Grippers bolt to this part, which turns with the output of a robot's last gear unit and must offer a tool face to ISO 9409-1-80-6-M8. From the output face, looking down, the gear unit has a rotating ring 60 mm across with a 20 mm centring bore 5 mm deep, six M6 threads 11 mm deep on a 36 mm circle, and a 5 mm dowel 24 mm off the axis, midway between two of the threads, 12 mm long in a hole 7 mm deep; a fixed ring round it, 117 mm outside, ends 2 mm below that face. It carries 25 kg and peaks of 157 N m, gets knocked when grippers are changed, and must show the fitter its zero position and take a 4 mm gauge pin in its rim; 300 a year are wanted.

Threads and pin hole are used at every gripper change, so the flange is C45, turned, drilled and blackened; aluminium threads would wear.

The standard fixes the tool side: a 50 mm recess, six M8 on 80 mm and an 8 mm pin hole. At 23 mm thick, the disc holds 14 mm of M8 thread. Its 110 mm rim exceeds the standard's 100, so grippers centre in the recess.

A 60 mm hub stands 3 mm above the disc and matches the rotating ring, so the disc passes 1 mm below the fixed one. A 20 mm pilot, 4 mm long, centres it. Six M6 screws are sunk 15 mm from the tool side; at 14.6 kN each and a friction of 0.2 they hold 6 × 14.6 × 0.2 × 18 = 315 N m, against 157.

The dowel only sets the angle, so it gets a slot 0.5 mm longer than wide, pointing to the pilot. A 4 mm hole takes the gauge. A notch in the rim is to mark zero, but the fixed ring has no mark to meet it: with the gauge in, a line must be scribed on that ring right above the notch before the robot is delivered.

CAD program (FreeCAD, mm):

```python
"""Tool flange. z = 0 is the tool face, and z points up to the gear unit, whose output face lies at z = 26."""

import math
import FreeCAD as App
import Part
from FreeCAD import Vector


def polar(r, angle, centre=(0, 0)):
    return centre[0] + r * math.cos(math.radians(angle)), centre[1] + r * math.sin(math.radians(angle))


def ring_of(r, count, start=0, centre=(0, 0)):
    return [polar(r, start + 360 * k / count, centre) for k in range(count)]


TOOL_BELOW = 134
LEAD = 0.8  # lead-in chamfer of seats
PILOT_PLAY = 0.03
PITCH = {3: 0.5, 4: 0.7, 5: 0.8, 6: 1, 8: 1.25, 10: 1.5, 12: 1.75, 16: 1, 18: 1, 20: 1, 36: 2}
TAP_DRILL = {3: 2.5, 4: 3.3, 5: 4.2, 6: 5, 8: 6.8, 10: 8.5, 12: 10.2, 16: 15, 36: 34}
CLEARANCE = {3: 3.4, 4: 4.5, 5: 5.5, 6: 6.6, 8: 9, 10: 11, 12: 13.5}
COUNTERBORE = {5: 9.5, 6: 11, 8: 14, 10: 17.5, 12: 19}
DOWEL_SLOT = 0.5  # so much longer than wide
GAUGE_HOLE = (4, 6)  # one each side of every axis: a gauge with two pins joins them at the axis's zero
TICK, TICK_DEPTH, TICK_LENGTH = 3, 0.6, 8  # zero marks


def drill_depth(d, depth):
    """Full-diameter depth of the hole under a thread."""
    return abs(depth) + math.ceil(2 * PITCH[d])


J4_OUTPUT = -108
J4_HUB = 60
J4_PILOT = (20, 4)
J4_OUTPUT_BOLTS = ring_of(18, 6, 30)
J4_DOWEL = (24, 0)
FLANGE_D, FLANGE_THICK, FLANGE_SINK = 110, 23, 15
FLANGE_RECESS = (50, 0, 6)  # a machined bore, and the levels at which it starts and ends
FLANGE_TAP = (8, 0, 14)  # tapped holes; a positive depth runs toward +z
FLANGE_TAP_SPOTS = ring_of(40, 6, 30)
FLANGE_PIN = ((40, 0), 8, 10)
J4_DOWEL_SIZE, FLANGE_SLOT_DEPTH = (5, 12), 5.3  # the dowel ends just short of its hole's floor in the reducer
FLANGE_BACK = TOOL_BELOW + J4_OUTPUT
FLANGE_TICK_ANGLE = -71


def rod(d, a, b):
    return Part.makeCylinder(d / 2, abs(b - a), Vector(0, 0, min(a, b)))


def drilled(d, mouth, depth):
    """A blind hole with its drill point; a positive depth runs toward +z."""
    way = Vector(0, 0, math.copysign(1, depth))
    hole = Part.makeCylinder(d / 2, abs(depth), Vector(0, 0, mouth), way)
    return hole.fuse(Part.makeCone(d / 2, 0, 0.3 * d, Vector(0, 0, mouth + depth), way))


def tapped(d, mouth, depth):
    """A blind thread at its major diameter, and the tap drill's hole under it."""
    return rod(d, mouth, mouth + depth).fuse(drilled(TAP_DRILL[d], mouth, math.copysign(drill_depth(d, depth), depth)))


def dowel_hole(d, mouth, depth):
    """Reamed to depth, and drilled a little further."""
    return rod(d, mouth, mouth + depth).fuse(drilled(round(d - 0.2, 1), mouth, depth + math.copysign(1, depth)))


def dowel_slot(d, mouth, depth):
    """Milled to depth, in a hole that is drilled a little further."""
    r, half = d / 2, DOWEL_SLOT / 2
    a, b = Vector(-half, -r, mouth), Vector(half, -r, mouth)
    c, e = Vector(half, r, mouth), Vector(-half, r, mouth)
    wire = Part.Wire([
        Part.LineSegment(a, b).toShape(),
        Part.Arc(b, Vector(half + r, 0, mouth), c).toShape(),
        Part.LineSegment(c, e).toShape(),
        Part.Arc(e, Vector(-half - r, 0, mouth), a).toShape(),
    ])
    slot = Part.Face(wire).extrude(Vector(0, 0, depth))
    return slot.fuse(drilled(round(d - 0.2, 1), mouth, depth + math.copysign(1, depth)))


def cut(part, shape, spots=((0, 0),)):
    """Takes shape out of the part, once at each spot."""
    return part.cut([shape.translated(Vector(x, y, 0)) for x, y in spots])


def radial(r, angle, z):
    """A frame on a round wall, with z pointing out of it."""
    x, y = polar(r, angle)
    return App.Placement(Vector(x, y, z), App.Rotation(Vector(0, 0, 1), angle) * App.Rotation(Vector(0, 1, 0), 90))


def lathe_piece(outside, bore):
    points = [Vector(r, 0, z) for r, z in outside + bore[::-1]]
    return Part.Face(Part.makePolygon(points + points[:1])).revolve(Vector(0, 0, 0), Vector(0, 0, 1), 360)


FLANGE_GAUGE = radial(FLANGE_D / 2, 90, FLANGE_THICK / 2)


def flange_profile():
    r, hub, pilot, top = FLANGE_D / 2, J4_HUB / 2, (J4_PILOT[0] - PILOT_PLAY) / 2, FLANGE_BACK + J4_PILOT[1]
    recess, floor = FLANGE_RECESS[0] / 2, FLANGE_RECESS[2]
    return ([(r - LEAD, 0), (r, LEAD), (r, FLANGE_THICK - 0.5), (r - 0.5, FLANGE_THICK), (hub, FLANGE_THICK), (hub, FLANGE_BACK - 0.5), (hub - 0.5, FLANGE_BACK),
             (pilot, FLANGE_BACK), (pilot, top - LEAD), (pilot - LEAD, top), (0, top)], [(recess + LEAD, 0), (recess, LEAD), (recess, floor), (0, floor)])


flange = lathe_piece(*flange_profile())
flange = cut(flange, rod(CLEARANCE[6], 0, FLANGE_BACK).fuse(rod(COUNTERBORE[6], 0, FLANGE_SINK)), J4_OUTPUT_BOLTS)
flange = cut(flange, tapped(*FLANGE_TAP), FLANGE_TAP_SPOTS)
flange = cut(flange, dowel_hole(FLANGE_PIN[1], 0, FLANGE_PIN[2]), [FLANGE_PIN[0]])
flange = cut(flange, dowel_slot(J4_DOWEL_SIZE[0], FLANGE_BACK, -FLANGE_SLOT_DEPTH), [J4_DOWEL])
flange = cut(flange, drilled(GAUGE_HOLE[0], 1, -GAUGE_HOLE[1] - 1).transformed(FLANGE_GAUGE.toMatrix()))
flange = cut(flange, rod(TICK, FLANGE_THICK - TICK_LENGTH, FLANGE_THICK), [polar((FLANGE_D + TICK) / 2 - TICK_DEPTH, FLANGE_TICK_ANGLE)])

result = flange
Part.show(result)
```
